- Joins one end cap of each of two lamps beside a car visor's mirror. Two are used per visor, one above and one below the mirror, turned half round to each other: 200,000 a year.
- Datum: midway between the lamps, at the seat's height; y runs along the lamps toward the strip.
- Festoon lamps, 6 × 31 mm, at x = ±66, with their axes at z = −3.5. Their caps end in 45° points at y = 15.5. They are pushed in by hand and need steady contact.
- A plastic trough round each lamp ends at y = 11.5.
- Four 2 mm studs at x = ±12 and ±30, y = 21; the part is clamped there from below.
- One wire arrives with a push-on receptacle for a 2.8 × 0.4 mm tab at x = 15, beyond a cover edge at y = 24.5.
- A switch contact presses on the underside at x = 0, about y = 24.
- 0.2 A at 12 V, −30 to +80 °C beside warm lamps.

Both lamps, the wire and the switch can share one stamping, with no joints to solder. Phosphor bronze, 0.4 mm thick, conducts, springs and fits the receptacle; tin keeps the contacts clean.

The flat part is 7 mm wide and has 2.2 mm holes for the four studs. Its middle is left plain for the switch contact. The tab stands out at x = 15.

Near each end, from x = 34 to 46, a flange bends down to the lamp's height. A finger 4 mm wide runs on from it, leaning 7° toward the lamp. It passes outside the trough and bends across its thin side, along the lamp's axis. A 2 mm eye at x = 66 takes the cap's point 1 mm deep, so the lamp centres itself.

The finger must be kinked further than it sits, to press with about 1 N. Over its 20 mm that gives 1 × 20 / (4 × 0.4² / 6) = 188 MPa, so it keeps its spring. With the 7° kink the eye stands free at y = 13.35, and the cap pushes it back 1.15 mm, to 14.5. At 3 × 110,000 × (4 × 0.4³ / 12) / 20³ = 0.88 N/mm that gives 1 N. A kink of 4° from the same flange would press far too lightly: the eye would stand at y = 14.3 and be pushed back only 0.2 mm, which is 0.18 N. While a lamp's point slips past, the finger gives 2.15 mm, at 355 MPa, so the bronze must be spring-hard. The part is symmetric but for the tab, so one tool serves both places.

CAD program (CadQuery, mm):

```python
"""Lamp strip. Joins one cap of each lamp; a long finger at each end presses its eye on the cap's point"""

from math import cos, radians, sin, tan
import cadquery as cq

LAMP_X = 66
LAMP_Z = -1
LAMP_L = 31
STUD_HOLE = 2.2
TAB_W, TAB_L = 2.8, 7.5  # flat tabs 2.8 x 0.4, for push-on receptacles
BRONZE_T = 0.4
STRIP_Y, STRIP_Z, STRIP_STUDS, STRIP_TAB = (17.5, 24.5), 2.5, (-30, -12, 12, 30), 15
FINGER_W, FINGER_HOLE, FINGER_ANGLE, FINGER_X = 4, 2, 7, (34, 46, 48, LAMP_X + 2.5)  # x: the flange's two ends, the finger's kink, its tip
FINGER_Y = LAMP_L / 2 - FINGER_HOLE / 2 - 1.15  # at the free eye, which the lamp's point pushes back 1.15 mm, for 1 N
FLANGE_Y = FINGER_Y + (LAMP_X - FINGER_X[2]) * tan(radians(FINGER_ANGLE))

(y0, y1), (start, root, kink, tip), eye = STRIP_Y, FINGER_X, LAMP_Z - STRIP_Z

# Finger, bent at the kink about (bend_x, bend_y)
angle = radians(FINGER_ANGLE)
inner, outer = 2 * BRONZE_T, 3 * BRONZE_T
bend_x, bend_y = kink - inner * tan(angle / 2), FLANGE_Y - inner
tip_y = FLANGE_Y - (tip - kink) * tan(angle)
finger = (
    cq.Workplane("XY", origin=(0, 0, eye))
    .moveTo(root, FLANGE_Y)
    .lineTo(bend_x, FLANGE_Y)
    .tangentArcPoint((bend_x + inner * sin(angle), bend_y + inner * cos(angle)), relative=False)
    .lineTo(tip, tip_y)
    .lineTo(tip + BRONZE_T * sin(angle), tip_y + BRONZE_T * cos(angle))
    .lineTo(bend_x + outer * sin(angle), bend_y + outer * cos(angle))
    .tangentArcPoint((bend_x, bend_y + outer), relative=False)
    .lineTo(root, FLANGE_Y + BRONZE_T)
    .close()
    .extrude(FINGER_W / 2, both=True)
)
eye_hole = (
    cq.Workplane("XZ", origin=(LAMP_X, FINGER_Y, eye))
    .circle(FINGER_HOLE / 2)
    .extrude(1, both=True)
)

# Flange, bent down from the strip's edge
flange = (
    cq.Workplane("YZ", origin=(start, 0, 0))
    .moveTo(FLANGE_Y, eye - FINGER_W / 2)
    .lineTo(FLANGE_Y, -outer)
    .tangentArcPoint((FLANGE_Y + outer, 0), relative=False)
    .lineTo(y0, 0)
    .lineTo(y0, -BRONZE_T)
    .lineTo(FLANGE_Y + outer, -BRONZE_T)
    .tangentArcPoint((FLANGE_Y + BRONZE_T, -outer), relative=False)
    .lineTo(FLANGE_Y + BRONZE_T, eye - FINGER_W / 2)
    .close()
    .extrude(root - start)
)

# Points toward +y, with a lead-in at its tip
tab = (
    cq.Workplane("XY", origin=(STRIP_TAB, y1, 0))
    .polyline([
        (-TAB_W / 2, 0),
        (TAB_W / 2, 0),
        (TAB_W / 2, TAB_L - 1),
        (TAB_W / 2 - 0.5, TAB_L),
        (0.5 - TAB_W / 2, TAB_L),
        (-TAB_W / 2, TAB_L - 1),
    ])
    .close()
    .extrude(-BRONZE_T)
)

studs = (
    cq.Workplane("XY")
    .pushPoints([(x, (y0 + y1) / 2) for x in STRIP_STUDS])
    .circle(STUD_HOLE / 2)
    .extrude(-BRONZE_T)
)

strip = (
    cq.Workplane("XY", origin=(0, y0, -BRONZE_T))
    .box(root, y1 - y0, BRONZE_T, centered=False)
    .union(flange)
    .union(finger)
    .cut(eye_hole)
    .mirror("YZ", union=True)
    .union(tab)
    .cut(studs)
)

result = strip
```
